A soft foam roller presses labels onto passing buckets. It needs a core that turns freely on a fixed, upright 8 mm steel axle. The foam is a tube 32 mm across and 105 mm long, and it must stay on the core by its own grip.

From the retaining ring at the axle's lower end, the foam sits from 2 to 107 mm, and the underside of the arm that holds the axle is at 115 mm. Products pass at 20 m/min and press on the foam with up to 9 N. The air is damp and dusty, and nobody will oil it. One core per machine makes 40 a year.

With no oil and a steel axle, the core itself should be the bearing. Acetal runs dry on steel and doesn't mind damp, so no bush or ball bearing is needed. The load is tiny: 9/(8·114.5) = 0.01 MPa. The foam turns at about 200 rpm, which gives only 0.08 m/s at the bore.

The core is turned from rod: 14 mm outside and 114.5 mm long, which leaves 0.5 mm of end play under the arm. The bore is 8.2 mm, so it runs free even with some dust, and it is drilled from both ends because it is long for its width.

The wall is 2.9 mm. A foam tube with a 13 mm bore is stretched over the 14 mm core and holds by its own tension, so a worn one can be pulled off and replaced without glue. Chamfered ends help it on.

The model, in build123d:

```python
"""Wipe core."""

from build123d import *

LEAD = 0.5  # chamfer round the outside of both ends, to help the foam on
DECK_Z = 132
BUSH_FLANGE_T = 1
NOSE_CAP_T = 10
WIPE_Z = DECK_Z + NOSE_CAP_T + BUSH_FLANGE_T
FOAM_Z = 30
WIPE_CORE_D = 14
WIPE_AXLE_D = 8
WIPE_CORE_Z = FOAM_Z - 2
WIPE_CORE_BORE = WIPE_AXLE_D + 0.2


def disc(d, z0, z1, mode=Mode.ADD):
    with Locations((0, 0, (z0 + z1) / 2)):
        Cylinder(d / 2, abs(z1 - z0), mode=mode)


with BuildPart() as core:
    disc(WIPE_CORE_D, 0, WIPE_Z - WIPE_CORE_Z - 0.5)
    chamfer(core.edges().filter_by(GeomType.CIRCLE), LEAD)
    Hole(WIPE_CORE_BORE / 2)

result = core.part
```
